Wanted: the clear dome that covers a singing water whistle on stage. It is the first thing the audience sees, so it should be close to a hemisphere and as large as a 600 mm square flight case allows, with some padding.

It hangs by its crown only. Heights count from its lower edge. A support under the crown carries a soft ring, 61 mm outside and 54 inside, whose lower face is at 245.6 mm. A like ring presses from above. Each is 1.6 mm thick when squeezed. A soft bush of 15.4 mm passes through the centre.

Whistle and hoses need a free space of 160 mm radius up to 180 mm high, open from below.

A hand may press down on the lower edge with 20 N, or lift the dome by it. Indoor use, wiped often. We build four a year.

Clear, large and only four a year points to acrylic sheet, formed hot over one former. Felt on the former keeps marks off the surface.

A flange 536 mm across leaves 32 mm of padding on each side. The dome above it is about 500 mm wide. A hemisphere has twice the area of its base, so 4 mm sheet thins to about half; I count on 2.2 mm as a mean, with more at the crown. Support, ring, wall and the crown's curve add up to 245.6 + 1.6 + 2.2 + 1.6 = 251 mm of height.

The crown has a radius of 262 mm and the flank 230. The lowest part leans out by 3°, so that the dome leaves the former, and a 5 mm radius leads into the flange. The flange, some 17 mm wide, stiffens the edge where hands take hold.

The apex hole is 16 mm, which clears the bush by 0.3 mm all round. With 20 N on the edge I estimate 15 MPa there, still to be tested.

CAD program (build123d, mm):

```python
"""Dome."""

from math import acos, cos, degrees, radians, sin
from build123d import *

DOME_R, DOME_H, CROWN_R, FLANK_R = 250, 251, 262, 230
FLANGE_D, DOME_ROOT_R, DOME_DRAFT = 536, 5, 3
DOME_WALL = 2.2
APEX_HOLE = 16


def way(angle):
    """The unit vector at that angle in a sketch."""
    return Vector(cos(radians(angle)), sin(radians(angle)))


def dome_section(inset, foot, across):
    """All that lies under the dome's skin, or under a skin that far inside it, down to z = foot."""
    crown = Vector(0, DOME_H - CROWN_R)
    knee = degrees(acos((DOME_R - FLANK_R) / (CROWN_R - FLANK_R)))
    flank = crown + way(knee) * (CROWN_R - FLANK_R)
    root = DOME_ROOT_R + inset
    top, shoulder = (crown + way(angle) * (CROWN_R - inset) for angle in (90, knee))
    waist = flank + way(DOME_DRAFT) * (FLANK_R - inset)
    skirt = waist + way(DOME_DRAFT - 90) * ((waist.Y - DOME_WALL - DOME_ROOT_R + root * way(DOME_DRAFT).Y) / way(DOME_DRAFT).X)
    flange = skirt + (way(DOME_DRAFT) - way(90)) * root
    with BuildSketch(Plane.XZ) as section:
        with BuildLine():
            RadiusArc(top, shoulder, CROWN_R - inset)
            RadiusArc(shoulder, waist, FLANK_R - inset)
            Line(waist, skirt)
            RadiusArc(skirt, flange, -root)
            Polyline(flange, (across / 2, flange.Y), (across / 2, foot), (0, foot), top)
        make_face()
    return section.sketch


with BuildPart() as dome:
    revolve(dome_section(0, -1, FLANGE_D), Axis.Z)
    revolve(dome_section(DOME_WALL, -2, FLANGE_D + 2), Axis.Z, mode=Mode.SUBTRACT)
    Hole(APEX_HOLE / 2)

result = dome.part
```
